Between the driving wheels of a patient transfer robot is a space for the patient's feet and shins. It needs a lining that keeps them off the frame, cables and outrigger drives. 20 a year.

Datum: the rear face of a cross beam, on the centre line; heights are from the floor, in mm. The beam has M4 threads at 150 either side, 200 high. A foot plate with a toe board, 444 wide over both, slides rearward inside the space; its tread is 101 high. Outrigger sleeves stand 245 either side, from 154 to 338 behind the datum. Screw heads stand 2.2 proud of their inner faces, 144 high, at 165 and 327 behind the datum.

The body shell's edge, 3 thick, falls from about 317 high at 200 behind to about 279 at 310 behind. At the front the shell leaves 170 each side at a height of 392, and knee sensors begin at 450. Shoes will knock against it, and bare shins may touch its edges.

It carries nothing but knocks, so one 1.5 mm sheet of 5052, laser-cut and bent into a U, is enough. The white powder coat wipes clean.

The U is 460 mm wide outside. That leaves 6.5 mm beside the sliding foot plate and 15 mm to the outrigger sleeves. The sides are springy: about 5 N at the rear end bends one 13 mm, until it rests on the rear screw head of its sleeve. That stresses the sheet to only about 19 MPa, so it springs back. Its sides run 330 mm back and begin 104 mm above the floor, just over the tread. Their top edge drops from 338 to 268 mm toward the rear, to stay below the edge of the shell. The front wall rises to 392 mm in front of the shins and narrows there to fit inside the body.

Two 4.5 mm holes take the screws into the beam. The edges of the outline are broken 0.3 mm because skin can touch them; this is done on the flat blank, before bending. That doesn't blunt a corner, and the rear corners of both sides, 104 and 268 mm above the floor, could cut a bare shin if they were left square. So all four are rounded to a 10 mm radius in the blank.

The part in CadQuery (millimetres):

```python
"""Footwell cover."""

import cadquery as cq

TUBE = 40
RAIL_Z = 200
REAR_X = 660
EDGE_BREAK = 0.3  # on the cut edges that a hand can reach
FOOTWELL_HALF, FOOTWELL_LOW, FOOTWELL_T, FOOTWELL_SCREW_Y = 230, 104, 1.5, 150
FOOTWELL_FRONT = [(215, 338), (135, 392)]  # half-width, z
FOOTWELL_SIDE = [(700, 338), (790, 338), (900, 298), (1010, 268), (1010, FOOTWELL_LOW)]
SIDES = (-1, 1)  # near side, far side

FOOTWELL_X = REAR_X + TUBE / 2
FOOTWELL_BEND = 2
FOOTWELL_CORNER = 10  # on the rear corners of both sides, which bare shins can touch

length, shoulder = FOOTWELL_SIDE[-1][0] - FOOTWELL_X, FOOTWELL_SIDE[0][1]
height = shoulder - FOOTWELL_LOW

# The front and both sides, bent from one sheet
inside = (
    cq.Workplane("XY", origin=(FOOTWELL_T, 0, FOOTWELL_LOW))
    .box(length, 2 * (FOOTWELL_HALF - FOOTWELL_T), height, centered=(False, True, False))
    .edges("|Z and <X")
    .fillet(FOOTWELL_BEND)
)
part = (
    cq.Workplane("XY", origin=(0, 0, FOOTWELL_LOW))
    .box(length, 2 * FOOTWELL_HALF, height, centered=(False, True, False))
    .edges("|Z and <X")
    .fillet(FOOTWELL_BEND + FOOTWELL_T)
    .cut(inside)
)

# The front rises above the shoulders
front = (
    cq.Workplane("YZ")
    .polyline(FOOTWELL_FRONT + [(-y, z) for y, z in FOOTWELL_FRONT[::-1]])
    .close()
    .extrude(FOOTWELL_T)
)
part = part.union(front)

# The sides slope down to the rear
slope = (
    cq.Workplane("XZ")
    .polyline([(x - FOOTWELL_X, z) for x, z in FOOTWELL_SIDE[1:-1]] + [(length, shoulder)])
    .close()
    .extrude(2 * FOOTWELL_HALF, both=True)
)
part = part.cut(slope).edges("|Y").edges(">X").fillet(FOOTWELL_CORNER)

# The edges round the two faces of the sheet, without the bend lines and the edges across its thickness
part = (
    part.edges("(not |Z) or >X")
    .filter(lambda e: e.Length() > FOOTWELL_T + 0.1)
    .chamfer(EDGE_BREAK)
)

screws = (
    cq.Workplane("YZ")
    .pushPoints([(s * FOOTWELL_SCREW_Y, RAIL_Z) for s in SIDES])
    .circle(4.5 / 2)
    .extrude(FOOTWELL_T)
)
result = part.cut(screws)
```
